The left wall of a robot's torso carries one arm and ties the frame together. From the waist centre (X left, Y back, Z up), its inner face is at X 112, and the shoulder's flange, 106 mm wide, bears on its outer face at X 120. Screws enter the floor (M4, Z 26, Y −55, −10, 35, 78), an inner wall (M3, Y −13, Z 105 and 245), a shelf (M3, Z 271, Y −55, 30, 78) and the neck bridge (M5, Z 400, Y −22, −2, 40). The shoulder has an 86 mm spigot at Y 0, Z 345 and six M4 screws on a 97 mm circle, two of them at Z 345; it brings 93 N and 56 N m, which bends the wall outward. Covers are held by M3 screws at X 116: in front at Y −70, Z 70 and 292, behind at Y 92, Z 288 and 345. Yearly need: 200.

The arm's moment sizes the plate. Shelf and bridge hold it 129 mm apart, so 56 N m becomes a couple of 434 N, and the plate bends with 32 N m just below the shoulder. Beside the 86 mm hole, two screw holes and a 20 mm slot, 48 mm of width remains; at 8 mm thick that gives about 63 MPa, which 6061-T6 bears easily.

Eight millimetres also leaves room for M3 threads in the front and rear edges, where both covers are screwed on. The shoulder's flange lies flat on the outer face and over the edge of the middle bridge screw, and the arm swings past the others, so all screws into floor, wall, shelf and bridge are countersunk. The shoulder's six M4 threads go right through.

Below the shelf nearly half of the plate is windows. The three rear ones are triangles, which leave diagonals about 11 mm wide to hold the frame square. Their corners have a 9 mm radius, easy for a cutter. The plate is milled flat, then its edges are drilled in a jig, and it is anodised.

The part in build123d (millimetres):

```python
"""Left torso side."""

import math
from dataclasses import dataclass, replace
from build123d import *

LEFT = (1, 0, 0)
BACK = (0, 1, 0)
FORE = (0, -1, 0)
SHOULDER_Z = 345  # above the waist
PITCH = {2: 0.4, 2.5: 0.45, 3: 0.5, 4: 0.7, 5: 0.8, 6: 1, 8: 1.25, 10: 1.5}
CLEARANCE = {2: 2.2, 2.5: 2.8, 3: 3.3, 4: 4.4, 5: 5.5, 6: 6.6, 8: 8.5, 10: 10.5}
COARSE_CLEARANCE = {3: 3.6}  # ISO 273, for screws that stand far apart in a printed piece
HEAD_D = {2: 3.8, 2.5: 4.5, 3: 5.5, 4: 7, 5: 8.5, 6: 10, 8: 13}  # ISO 4762
SUNK_HEAD = 2.24  # ISO 10642, times the thread


def polar(d, angle):
    return d / 2 * math.cos(math.radians(angle)), d / 2 * math.sin(math.radians(angle))


@dataclass(frozen=True)
class Screws:
    """Like screws: their heads bear at the seats and look along out, and they pass through grip before their thread begins.

    Every thread in metal gets medium thread locker.
    """

    size: float
    length: float
    out: tuple
    seats: tuple
    grip: float
    sunk: bool = False
    coarse: bool = False

    @property
    def piece(self):
        return f"{'Countersunk' if self.sunk else 'Cap'} screw M{self.size:g}x{self.length:g}"

    def on(self, plane):
        seats = tuple(tuple(plane.from_local_coords(s)) for s in self.seats)
        return replace(self, seats=seats, out=tuple(plane.from_local_coords(self.out) - plane.origin))


FLOOR_Z, SIDE_X, SIDE_T, SHELF_Z, SIDE_TOP = 30, 112, 8, 268, 408
TORSO_Y = (-70, 92)
WALL_Y = -16  # front of the inner wall
SIDE_OUT = SIDE_X + SIDE_T
FLOOR_SCREWS = Screws(4, 16, LEFT, tuple((SIDE_OUT, y, FLOOR_Z - 4) for y in (-55, -10, 35, 78)), SIDE_T, True)
SHELF_SCREWS = Screws(3, 16, LEFT, tuple((SIDE_OUT, y, SHELF_Z + 3) for y in (-55, 30, 78)), SIDE_T, True)
WALL_SCREWS = Screws(3, 16, LEFT, tuple((SIDE_OUT, WALL_Y + 3, z) for z in (105, 245)), SIDE_T, True)
BRIDGE_SCREWS = Screws(5, 18, LEFT, tuple((SIDE_OUT, y, SIDE_TOP - 8) for y in (-22, -2, 40)), SIDE_T, True)
CUP_SCREWS = Screws(4, 16, LEFT, tuple((SIDE_OUT + 8, polar(97, 60 * k)[0], SHOULDER_Z + polar(97, 60 * k)[1]) for k in range(6)), 8)
CHEST_SCREWS = Screws(3, 8, FORE, tuple((k * 116, TORSO_Y[0] - 2.5, z) for k in (1, -1) for z in (70, 292)), 2.5, coarse=True)
BACK_SCREWS = Screws(3, 8, BACK, tuple((k * 116, TORSO_Y[1] + 2.5, z) for k in (1, -1) for z in (288, 345)), 2.5)


def disc(d, *spots):
    with BuildSketch() as sketch:
        with Locations(*(spots or [(0, 0)])):
            Circle(d / 2)
    return sketch.sketch


def block(u0, u1, v0, v1, r=0):
    return outline((u0, v0, r), (u1, v0, r), (u1, v1, r), (u0, v1, r))


def outline(*corners, bevel=False):
    """A polygon; a corner's third number is its radius, or its chamfer."""
    ends = []
    for k, corner in enumerate(corners):
        here, size = Vector(corner[:2]), corner[2] if len(corner) > 2 else 0
        back, on = ((Vector(corners[i % len(corners)][:2]) - here).normalized() for i in (k - 1, k + 1))
        reach = size if bevel else size / math.tan(math.radians(back.get_angle(on)) / 2)
        ends.append((here + back * reach, here + on * reach, -back))
    with BuildSketch() as sketch:
        with BuildLine():
            for (a, b, way), (c, _, _) in zip(ends, ends[1:] + ends[:1]):
                if (b - a).length > 1e-6:
                    Line(a, b) if bevel else TangentArc(a, b, tangent=way)
                if (c - b).length > 1e-6:
                    Line(b, c)
        make_face()
    return sketch.sketch


def belt(*wheels):
    """The outline of a belt that runs anticlockwise round circles (u, v, r); a negative radius presses it in."""
    spans = []
    for (u0, v0, r0), (u1, v1, r1) in zip(wheels, wheels[1:] + wheels[:1]):
        angle = math.atan2(v1 - v0, u1 - u0) - math.asin((r1 - r0) / math.hypot(u1 - u0, v1 - v0))
        out = Vector(math.sin(angle), -math.cos(angle))
        spans.append((Vector(u0, v0) + out * r0, Vector(u1, v1) + out * r1))
    with BuildSketch() as sketch:
        with BuildLine():
            for (a, b), (c, _) in zip(spans, spans[1:] + spans[:1]):
                Line(a, b)
                if (c - b).length > 1e-6:
                    TangentArc(b, c, tangent=b - a)
        make_face()
    return sketch.sketch


def slot(a, b, width):
    return belt((*a, width / 2), (*b, width / 2))


SKETCH_PLANES = {"x": Plane.YZ, "y": Plane.XZ, "z": Plane.XY}


def pad(along, a, b, sketch, mode=Mode.ADD):
    """Extrudes a sketch from a to b along an axis (the sketch is in the other two, in their order) or along a plane's normal."""
    plane = SKETCH_PLANES[along] if isinstance(along, str) else along
    way = -plane.z_dir if isinstance(along, str) and along == "y" else plane.z_dir
    return extrude(Pos(way * a) * (plane * sketch), amount=b - a, dir=way, mode=mode)


def cut(along, a, b, sketch):
    return pad(along, a, b, sketch, Mode.SUBTRACT)


def turned(*profile, at=Plane.XY, mode=Mode.ADD):
    """Revolves a profile of (diameter, z, chamfer) about the plane's normal."""
    sketch = outline(*((p[0] / 2, *p[1:]) for p in profile), bevel=True)
    return revolve(at * (Plane.XZ * sketch), Axis(at.origin, at.z_dir), mode=mode)


def at_seats(screws, *profile, mode=Mode.SUBTRACT):
    tool = turned(*profile, mode=Mode.PRIVATE)
    return add([Plane(origin=s, z_dir=screws.out) * tool for s in screws.seats], mode=mode)


def clear(screws, above=8, through=None):
    """Clearance holes, countersunk or counterbored from above."""
    d, low = (COARSE_CLEARANCE if screws.coarse else CLEARANCE)[screws.size], -(through or screws.grip) - 0.4
    if screws.sunk:
        head = SUNK_HEAD * screws.size
        at_seats(screws, (0, low), (d, low), (d, (d - head) / 2), (head + 0.8, 0.4), (0, 0.4))
    elif above:
        head = math.ceil(2 * HEAD_D[screws.size] + 0.5) / 2
        at_seats(screws, (0, low), (d, low), (d, 0), (head, 0), (head, above), (0, above))
    else:
        at_seats(screws, (0, low), (d, low), (d, 0.4), (0, 0.4))


def tapped(screws, through=0):
    """Tapped holes: through so much metal, or blind with room for the tap."""
    d, p, top = screws.size, PITCH[screws.size], 0.3 - screws.grip
    if through:
        at_seats(screws, (0, -screws.grip - through), (d, -screws.grip - through), (d, top), (0, top))
    else:
        end, core = -screws.length - math.ceil(2 * p), round(d - p, 1)
        at_seats(screws, (0, end - 2 * p - 0.3 * core), (core, end - 2 * p), (core, end), (d, end), (d, top), (0, top))


front, back = TORSO_Y
with BuildPart() as part:
    pad("x", SIDE_X, SIDE_OUT, outline((front, FLOOR_Z - 10, 8), (back, FLOOR_Z - 10, 8), (back, 362, 20), (56, SIDE_TOP, 10), (-36, SIDE_TOP, 10), (front, 362, 30)))
    for window in (block(-56, -26, 44, 150, 9), block(-56, -26, 164, 256, 9), outline((0, 44, 9), (78, 44, 9), (78, 140, 9)), outline((0, 62, 9), (72, 151, 9), (0, 240, 9)), outline((0, 258, 9), (78, 162, 9), (78, 258, 9)), slot((69, 296), (69, 356), 20)):
        cut("x", SIDE_X, SIDE_OUT, window)
    cut("x", SIDE_X, SIDE_OUT, disc(86, (0, SHOULDER_Z)))
    for screws in (FLOOR_SCREWS, SHELF_SCREWS, WALL_SCREWS, BRIDGE_SCREWS):
        clear(screws)
    tapped(CUP_SCREWS, through=SIDE_T)
    tapped(CHEST_SCREWS)
    tapped(BACK_SCREWS)

result = part.part
```
